A helicopter's tail boom, an aluminium tube 45 mm across with a wall of only 1.2 mm, lies in two bulkheads, and over each goes one of these to hold it down. Take the boom's axis as zero. The bulkhead is 16 mm thick along the boom, its top face is level with the axis, and it has a half-round seat below. M6 threads go down into it 30 mm to each side. In a hard landing the tail's weight levers the boom up at the front bulkhead with about 500 N; the boom must neither turn nor slide. Yearly need: 120.

The cap is the upper half of a split clamp, as wide as its bulkhead, so that the thin tube is gripped over 16 mm and not pinched on an edge. It is milled from 6061 plate, since a die would not pay for 120 pieces.

The bore is 45 mm, like the boom. The cap's feet stop 0.5 mm above the bulkhead, so the screws squeeze the tube before metal meets metal. That friction stops turning and sliding without a hole through the boom. But the screws must be tightened to 2 N m only, evenly. That pulls each with about 1.7 kN and puts some 87 MPa on the tube's wall, 16 x 1.2 mm at each side. The usual 10 N m for an M6 would put 430 MPa on it, and the boom's 6061-T6 yields at about 275. So light a pull can't be trusted to keep the screws from shaking loose, so they go in with thread locker.

Over the crown the metal is 5 mm thick, and about 4 on its flanks. At each side an ear 13.5 mm high takes an M6 screw in a 6.6 mm hole, 30 mm from the axis. An M6 x 25 then enters the bulkhead's thread by 11 mm. Radii of 3.5 and 12 mm lead from the ears to the crown, where the clamp bends. Two M6 screws hold 500 N with ease.

The part in CadQuery (millimetres):

```python
"""Boom cap, drawn upside down: the boom's axis is the z axis, z = 0 is one face of the cap, and the crown points to -y."""

import cadquery as cq

BOOM_D = 45

CLEAR = {3: 3.4, 4: 4.5, 5: 5.5, 6: 6.6, 8: 9, 12: 13}
BOTH = (-1, 1)

BULKHEAD_T = 16
BOOM_SCREW = 30
d = BOOM_D
screw = BOOM_SCREW
height = 14
m = 6  # tightened to 2 N m only, with thread locker: the usual 10 would crush the boom's wall

part = (
    cq.Workplane("XY")
    .polyline([
        (-screw - 7, -0.5),
        (-screw - 7, -height),
        (-screw + 7, -height),
        (-d / 4, -d / 2 - 5),
        (d / 4, -d / 2 - 5),
        (screw - 7, -height),
        (screw + 7, -height),
        (screw + 7, -0.5),
    ])
    .close()
    .extrude(BULKHEAD_T)
)

# x, y and radius of the rounded corners, on both sides
for x, y, r in [(screw + 7, -height, 2), (screw - 7, -height, 3.5), (d / 4, -d / 2 - 5, 12)]:
    for s in BOTH:
        part = part.edges(cq.selectors.NearestToPointSelector((s * x, y, BULKHEAD_T / 2))).fillet(r)

boom = cq.Workplane("XY").circle(d / 2).extrude(BULKHEAD_T)
screws = (
    cq.Workplane("XZ")
    .pushPoints([(s * screw, BULKHEAD_T / 2) for s in BOTH])
    .circle(CLEAR[m] / 2)
    .extrude(height)
)

result = part.cut(boom).cut(screws)
```
